Two spray pumps hang on the outside of a drone's right landing gear, as seen from the front, and need a carrier between its legs. Positions are (across, up): across from the midline between the legs, up along them from the skid's axis.

The legs are 20 mm tubes at ±76 mm. They bend here in a hard landing, so they mustn't be drilled or stiffened. Other fittings leave 150 to 520 mm free.

Each pump weighs about 0.4 kg with its fittings and has four M4 threads in its foot:
- first pump: across 7 and 31, up 255 and 307;
- second pump: across -51 and -27, up 309 and 361.

A 4 mm lead leaves each foot's middle toward the inside, at (19, 281) and (-39, 335). On the inner face, stick-on cable holders 46 mm wide sit at (-39, 240) and (-39, 450). One carrier per machine, 100 a year, wet with chemicals.

Since the legs must stay undrilled and free to bend, I hang the plate on four rubberless steel P-clips. Their screw eyes lie 17 mm inside the leg's axis, which puts the plate's 5.5 mm holes at ±59 mm. They are 226 and 476 mm up, well apart and outside both pumps.

The load is small: at 3 g each pump pulls with 0.4 x 9.81 x 3 = 12 N. A flat 2 mm sheet of 6061-T6 is enough. It is laser-cut, so all holes come in one step without a tool, then anodised black.

The plate runs from 210 to 490 mm and is 184 mm wide. Eight 4.5 mm holes take the pumps' feet. A 12 mm hole behind each foot lets its lead through with room to bend.

A window of 70 x 76 mm saves weight above the first pump. It starts at -8 mm, clear of the cable holders, which reach -16 mm.

The model, in CadQuery:

```python
"""Right pump plate."""

import math
import cadquery as cq

M4_CLEAR = 4.5
M5_CLEAR = 5.5
LEG_Y = 76
SIDE_T = 2
PUMP_PLATE = (210, 490, 92, (226, 476))  # held by clips, as the legs bend most here
PUMP_WINDOWS = {"left": [((22, 62), (300, 392)), ((-62, -16), (382, 456)), ((-62, -46), (244, 290))], "right": [((-8, 62), (380, 456))]}
PUMPS = {"left": [(-105, 335), (72, 258), (112, 432)], "right": [(85, 281), (-105, 335)]}  # port line: across, up the leg
PUMP_FEET = [(y, z) for y in (54, 78) for z in (-26, 26)]
PUMP_LEAD_Y = 66
CLIP_REACH = 17


def plate(shape, thickness, holes, windows=()):
    """A flat piece; holes are (x, y, diameter)."""
    piece = cq.Workplane("XY").placeSketch(shape).extrude(thickness)
    for x, y, d in holes:
        piece = piece.cut(cq.Workplane("XY").moveTo(x, y).circle(d / 2).extrude(thickness))
    for window in windows:
        piece = piece.cut(cq.Workplane("XY").placeSketch(window).extrude(thickness))
    return piece


def oblong(xs, ys, corner):
    return (
        cq.Sketch()
        .polygon([(xs[0], ys[0]), (xs[1], ys[0]), (xs[1], ys[1]), (xs[0], ys[1]), (xs[0], ys[0])])
        .vertices()
        .fillet(corner)
    )


def leg_plate(sizes, holes=(), windows=(), bolt=(LEG_Y, M4_CLEAR)):
    """A plate across both legs of a side; its x runs across from the midline between them, its y up the legs from the skid's axis."""
    low, high, half, bolts = sizes
    bolt_holes = [(side * bolt[0], s, bolt[1]) for side in (-1, 1) for s in bolts]
    return plate(oblong((-half, half), (low, high), 8), SIDE_T, bolt_holes + list(holes), windows)


def pump_spots(side, spots):
    """Places on the pumps' feet, as they lie on the plate; a pump's motor points to the middle."""
    return [(y - math.copysign(dy, y), s + ds) for y, s in PUMPS[side] for dy, ds in spots]


side = "right"

holes = [(*p, M4_CLEAR) for p in pump_spots(side, PUMP_FEET)] + [(*p, 12) for p in pump_spots(side, [(PUMP_LEAD_Y, 0)])]

result = leg_plate(PUMP_PLATE, holes, [oblong(*window, 6) for window in PUMP_WINDOWS[side]], (LEG_Y - CLIP_REACH, M5_CLEAR))
```
